This housing is the fixed half of a robot joint: it holds the output bearing and the gear's toothed ring, and bolts to the arm link. Heights are from the joint's middle, plus toward the output.

- Bearing outer ring: 51 mm, from -2.5 to +2.5, clamped from above by a ring with an M54 x 0.5 thread, 3 mm high.
- Output flange: turns above +6.
- Toothed ring: 60 mm, from -18 to -13, with six M3 screws from below on a 54 mm circle. The motor housing's 60 mm pilot follows it, and its shoulder lies at -19.7. Ring and pilot must be concentric with the bearing.
- A 44 mm gear cup turns inside.
- Fixed link: bore 74.6 mm, from -0.8 down to a lip at -13.5 with a 69.5 mm bore; six radial M3 screws at -8.
- Moving link: the same bore, from +0.8 up.

Peak torque 37 N m. Grease inside. Six a year.

Everything round here has to share one axis, so it is turned from aluminium 6061 in two set-ups, and only the screw holes are drilled afterwards. The bearing's seat opens upward and the 60 mm seat downward, so each is bored in a set-up of its own. In the second, the piece is first trued with a dial gauge on the seat already bored, to 0.01 mm; the chuck alone would not keep the two concentric.

The outside has three steps. A 74.5 mm land from -4 to -13.5 fits the fixed link and stops on its lip. Above it the body narrows to 64 mm, because the moving link's bore comes down round it. Below it is 64 mm again, to pass the lip.

Inside, the bearing sits in a 51 mm seat on a 1.5 mm shoulder, under the M54 x 0.5 thread with its runout groove. The 48 mm cavity clears the gear cup by 2 mm all round. The 60 mm seat is held to H7 and takes both toothed ring and motor pilot. It ends at -19.5, 0.2 mm short of the motor housing's shoulder, so the screws clamp the toothed ring and not the rim.

Each radial M3 carries 37 / (6 x 0.03725) = 166 N. Its thread is 6.5 mm deep, and ends short of the axial holes, which lie at the same angles.

The model, in build123d:

```python
"""Large gear housing."""

import math
from collections import namedtuple
from itertools import accumulate
from build123d import *

Size = namedtuple("Size", "name seat waist collar body band spigot lap race ring spline spline_w gear_l cup wave_w boss boss_circle boss_screw boss_screws spline_circle stator air screws first spokes spoke window ratio rated peak speed")
LARGE = Size("Large", seat=74.5, waist=64, collar=81, body=84, band=26, spigot=78, lap=10, race=(40, 51), ring=54, spline=60, spline_w=5, gear_l=12.5, cup=44, wave_w=5, boss=27, boss_circle=19.5, boss_screw=4, boss_screws=6,
             spline_circle=54, stator=48, air=34, screws=6, first=30, spokes=45, spoke=4, window=7, ratio=160, rated=16, peak=37, speed=36)
GEAR_Z, SEAT_TOP, SEAT_END, HOUSING_END, HOUSING_SCREW_Z = -18, -4, -13.5, -19.5, -8
RACE_W = 5
LOCK_W = 3
FLANGE_T = 7
POST_H = 1.5
THROUGH_FIRST = 30
TAP_DRILL = {2: 1.6, 3: 2.5, 4: 3.3, 6: 5, 8: 6.8, 10: 8.5}
sin, cos, tan = (lambda a, f=f: f(math.radians(a)) for f in (math.sin, math.cos, math.tan))


def polar(r, angle, z=0):
    return (r * cos(angle), r * sin(angle), z)


def ring_angles(count, first=0):
    return [first + 360 * k / count for k in range(count)]


def facing(at, way):
    """The place of a screw, nut or hole whose own z points that way."""
    return Plane(at, z_dir=way).location


def eased(points):
    """Corners (diameter, z) of a turned contour; a third number chamfers that corner, and at either end the face beside it."""
    out = []
    for k, (d, z, *c) in enumerate(points):
        if not c:
            out.append((d, z))
            continue
        near = [points[j][:2] if 0 <= j < len(points) else (d - math.copysign(9, c[0]), z) for j in (k - 1, k + 1)]
        for nd, nz in near:
            run = math.hypot((nd - d) / 2, nz - z)
            out.append((round(d + (nd - d) * abs(c[0]) / run, 3), round(z + (nz - z) * abs(c[0]) / run, 3)))
    return out


def half_section(outside, inside=None):
    """The sketch of a turned piece. Both contours run from top to bottom; a bore's end chamfers are negative."""
    inside = inside or [(0, outside[0][1]), (0, outside[-1][1])]
    points = list(dict.fromkeys(eased(outside) + eased(inside)[::-1]))
    return Face(Wire.make_polygon([(d / 2, 0, z) for d, z in points]))


def turned(outside, inside=None):
    return Solid.revolve(half_section(outside, inside), 360, Axis.Z)


def tapped(d, depth, drilled):
    """A blind tapped hole along -z, with its pilot and the drill's point."""
    core = TAP_DRILL[d]
    return turned([(d, 0), (d, -depth), (core, -depth), (core, -drilled), (0, -drilled - core / 2 / tan(70))])


Levels = namedtuple("Levels", "nose race_lo race_hi top flange_lo flange_hi board spline_top")


def levels(s):
    """Heights on the output side, stacked up from the gear."""
    steps = accumulate([GEAR_Z + s.gear_l, LOCK_W, RACE_W, LOCK_W, 0.5, FLANGE_T, POST_H])
    return Levels(*steps, GEAR_Z + s.spline_w)


THROUGH_ANGLES = ring_angles(6, THROUGH_FIRST)
RELIEF = 0.4
RADIAL_TAP = (6.5, 7.5)
THROUGH_TAP = (6.5, 7.5)
cavity = lambda s: s.race[1] - 3


def gear_housing_contours(s):
    z, relief = levels(s), s.ring + RELIEF
    return ([(s.waist, z.top, 0.3), (s.waist, SEAT_TOP), (s.seat, SEAT_TOP, 0.5), (s.seat, SEAT_END, 0.5), (s.spline + 4, SEAT_END), (s.spline + 4, HOUSING_END, 0.3)],
            [(s.ring, z.top), (s.ring, z.race_hi + 0.6), (relief, z.race_hi + 0.6), (relief, z.race_hi - 0.4), (s.race[1], z.race_hi - 0.4, 0.3), (s.race[1], z.race_lo),
             (cavity(s), z.race_lo), (cavity(s), z.spline_top), (s.spline, z.spline_top), (s.spline, HOUSING_END, -0.3)])


s = LARGE

with BuildPart() as piece:
    revolve(half_section(*gear_housing_contours(s)), Axis.Z)
    add([facing(polar(s.spline_circle / 2, a, levels(s).spline_top), (0, 0, -1)) * tapped(3, *THROUGH_TAP) for a in THROUGH_ANGLES], mode=Mode.SUBTRACT)
    add([facing(polar(s.seat / 2, a, HOUSING_SCREW_Z), polar(1, a)) * tapped(3, *RADIAL_TAP) for a in ring_angles(s.screws, s.first)], mode=Mode.SUBTRACT)

result = piece.part
```
